Fifty end segments a year are needed for the jointed fingers of a robot that touches people. The segment turns by 70° on a 2 mm pin in the neighbour's fork, whose slot is 3.6 mm wide and whose ends reach 4.4 mm past the pin; on the palm side they are rounded about the pin and cut back for this turn. The neighbour is 10 mm round, its axis 1.8 mm to the palm side of the pin. A closing cord, 0.8 mm thick, arrives 4.1 mm to the palm side of the pin and pulls up to 12.4 N; a 1.2 mm elastic along the back opens the joint with about 3 N. Both end in this segment. Allow for 10 N across its end when it catches on clothing. It may reach 40 mm from the pin.

It starts as 10 mm bar, so it matches its neighbour without a cut along the side. The end is turned to a 3.5 mm radius, because it touches people, and lies 36 mm from the pin. An eye 3.4 mm thick is then milled for the fork's slot. The round body begins 4.5 mm from the pin, just past the fork's ends.

The eye is the weak place: beside the 2.1 mm pin hole it has two walls of 1.15 mm. 10 N across the end gives 360 N mm, and 360 / 4.43 = 81 MPa. In 7075-T6 that leaves room for harder knocks.

The cord runs in a 3 mm bore on the palm side, where its lever makes 12.4 × 4.1 = 51 N mm. The elastic lies in a groove 1.5 mm wide on the back. Both end at one 4 mm cross hole, 20 mm from the pin, where they are knotted. A plain knot is about three times as thick as its cord, so the cord's 2.4 mm knot would slip through a plain 3 mm bore, and the elastic's 3.6 mm knot out of a plain 4 mm hole. So the bore narrows to 1.5 mm from 15 mm past the pin to the cross hole, and the cross hole is drilled 2 mm right through and widened to 4 mm from the palm side only, 8 mm deep. That leaves a ledge 1 mm thick under the groove for the elastic's knot, and 0.5 mm between the two knots.

CAD program (CadQuery, mm):

```python
"""Finger tip."""

import cadquery as cq

FINGER_D = 10
FINGER_TIP = 36
TIP_R = 3.5
FINGER_OFF = 1.8
EYE_R = 2.2
EYE_T = 3.4
FINGER_SHOULDER = 4.5
FINGER_PIN = 2
CORD_Y = -4.1
CORD_BORE = 3
CORD_NECK = 1.5
CORD_NECK_X = 15
ELASTIC_GROOVE = 1.5
ELASTIC_HOLE = 2
KNOT_X = 20
KNOT_D = 4
KNOT_FLOOR = 1.2  # 8 deep from the palm side


def eye_outline():
    return (
        cq.Workplane("XY")
        .moveTo(0, -EYE_R)
        .lineTo(FINGER_SHOULDER + 2, -EYE_R)
        .lineTo(FINGER_SHOULDER + 2, EYE_R)
        .lineTo(0, EYE_R)
        .threePointArc((-EYE_R, 0), (0, -EYE_R))
        .close()
    )


def finger_body(end):
    """A round segment with its eye on the origin and a hole for the pin through the eye."""
    body = (
        cq.Workplane("YZ", origin=(FINGER_SHOULDER, -FINGER_OFF, 0))
        .circle(FINGER_D / 2)
        .extrude(end - FINGER_SHOULDER)
    )
    eye = eye_outline().extrude(EYE_T / 2, both=True)
    pin = cq.Workplane("XY").circle((FINGER_PIN + 0.1) / 2).extrude(EYE_T, both=True)
    return body.union(eye).cut(pin)


groove = cq.Workplane("XY").box(2 * KNOT_X, 2, ELASTIC_GROOVE).translate((0, EYE_R + 1, 0))
cord = cq.Workplane("YZ", origin=(0, CORD_Y, 0))
cord_bore = cord.circle(CORD_BORE / 2).extrude(CORD_NECK_X)
cord_neck = (
    cq.Workplane("YZ", origin=(0, CORD_Y, 0)).circle(CORD_NECK / 2).extrude(KNOT_X)
)  # too narrow for the cord's knot
elastic_hole = (
    cq.Workplane("XZ", origin=(KNOT_X, 0, 0)).circle(ELASTIC_HOLE / 2).extrude(FINGER_D, both=True)
)  # too narrow for the elastic's knot
knot_hole = (
    cq.Workplane("XZ", origin=(KNOT_X, KNOT_FLOOR, 0)).circle(KNOT_D / 2).extrude(FINGER_D + KNOT_FLOOR)
)  # cord and elastic are knotted here

tip = (
    finger_body(FINGER_TIP)
    .faces(">X")
    .edges()
    .fillet(TIP_R)
    .cut(groove)
    .cut(cord_bore)
    .cut(cord_neck)
    .cut(elastic_hole)
    .cut(knot_hole)
)

result = tip
```
